All of a robot's cables and its air tube arrive at one place on the side of its fixed axis. Four cables go on along that axis; the other seven and the air tube leave again in one moving conduit. This part holds both ends.

From the middle of four M4 threads in the axis's upright side, at ±26 and ±52 mm along it:
- Twelve panel connectors, M12 thread, 17 mm flange, 26 mm deep behind the panel. They face away from the axis. Three take angled plugs that need a free way out along it.
- One upright conduit gland, M32, with a nut 38 mm across flats; the conduit leaves downward.
- The conduit's other end moves, and comes as near as 195 mm to the axis's side. Its bend radius must stay above 60 mm.
- From 40 mm out, a moving bracket sweeps 13.5 mm above the threads.
- A sensor flag sweeps along the side, 6.25 to 7.75 mm out; its tip is 4 mm above the threads.
- An earth terminal is needed, with a sound path to the axis, which is anodised but for these four threads.

200 a year, indoors; no money for press tools.

A channel gives each item its own face: a back to screw on, a floor for the gland and a front for the connectors. It is 2.5 mm mild steel, laser-cut and bent twice, so it needs no tool. Zinc plating keeps it conductive, which paint would not, and a 4.5 mm hole in the floor takes the earth stud. The axis's anodising insulates, so the path to it runs through the four screws: each has a serrated washer under its head, which bites into the plate, and a bare thread.

The gland is 32 mm out from the axis. With its ends nearest, the conduit then bends on (195 - 32) / 2 = 81.5 mm, above the 60 asked.

The front stands 90 mm out, which leaves about 10 mm in plan between the connectors' backs and the gland's nut. The twelve holes, 12.2 mm across, lie in two rows of six, 22 mm apart, which leaves 5 mm between flanges. At the rows' ends an angled plug can point outward along the axis. Six places need 127 mm, and the plate is 134 wide.

The back rises 7 mm above its screws and the front stays 5 mm below them, both lower than the moving bracket. The back's top reaches 3 mm higher than the flag's tip, but lies 3.75 mm behind it. Button heads 2.2 mm high, on 0.5 mm washers, stand 5.2 mm out and stay behind it too.

CAD program (FreeCAD, mm):

```python
"""Socket plate. A channel with the sockets in its front and the main conduit's gland in its floor. x points away from the axis's side and y up; the origin lies on that side, in the middle of the four screws."""

import FreeCAD as App
import Part
from FreeCAD import Vector

CLEARANCE = {3: 3.4, 4: 4.5, 5: 5.5, 6: 6.6}
SHEET_T, SHEET_R = 2.5, 2.5
SHELF_W, SHELF_OUT, SHELF_DROP, SHELF_TOP, SHELF_FRONT = 134, 90, 81, 7, -5  # heights from its screws
SHELF_SCREWS = (-52, -26, 26, 52)
SHELF_GLAND = 32
EARTH_STUD = (60, -50)
SOCKET_PITCH = 22
SOCKET_ROWS = (-16, -38)
SOCKET_D = 12
PANEL_PLAY = 0.2
SOCKET_LAYOUT = (("Z power", "Z sensor", "X far limit", "X encoder", "X sensor", "Y power"),
                 ("Air", "Tool", "Z encoder", "Y encoder", "Y sensor", "X power"))
SOCKET_HOLES = {name: (y, SOCKET_PITCH * (k - 2.5)) for y, row in zip(SOCKET_ROWS, SOCKET_LAYOUT) for k, name in enumerate(row)}

MAIN_GLAND_THREAD = 32  # metric, of 1.5 pitch
PLUS_X = Vector(1, 0, 0)
MINUS_Y = Vector(0, -1, 0)


def bore(point, way, d):
    """A hole through the sheet, down from a point on the face that points that way."""
    return Part.makeCylinder(d / 2, SHEET_T, Vector(*point), -way)


def fillet_bends(shape, y, r):
    """Rounds the edges along the sheet's width at this height."""
    edges = [e for e in shape.Edges if abs(e.CenterOfMass.y - y) < 1e-4 and abs(e.BoundBox.ZLength - SHELF_W) < 1e-3]
    return shape.makeFillet(r, edges)


outline = [(0, SHELF_TOP), (0, -SHELF_DROP), (SHELF_OUT, -SHELF_DROP), (SHELF_OUT, SHELF_FRONT),
           (SHELF_OUT - SHEET_T, SHELF_FRONT), (SHELF_OUT - SHEET_T, SHEET_T - SHELF_DROP),
           (SHEET_T, SHEET_T - SHELF_DROP), (SHEET_T, SHELF_TOP)]
section = Part.Face(Part.makePolygon([Vector(x, y, -SHELF_W / 2) for x, y in outline + outline[:1]]))
plate = section.extrude(Vector(0, 0, SHELF_W))
plate = fillet_bends(plate, SHEET_T - SHELF_DROP, SHEET_R)
plate = fillet_bends(plate, -SHELF_DROP, SHEET_R + SHEET_T)

holes = [bore((SHEET_T, 0, z), PLUS_X, CLEARANCE[4]) for z in SHELF_SCREWS]
holes.append(bore((EARTH_STUD[0], -SHELF_DROP, EARTH_STUD[1]), MINUS_Y, CLEARANCE[4]))
holes += [bore((SHELF_OUT, y, z), PLUS_X, SOCKET_D + PANEL_PLAY) for y, z in SOCKET_HOLES.values()]
holes.append(bore((SHELF_GLAND, -SHELF_DROP, 0), MINUS_Y, MAIN_GLAND_THREAD + PANEL_PLAY))

result = plate.cut(holes)
Part.show(result)
```
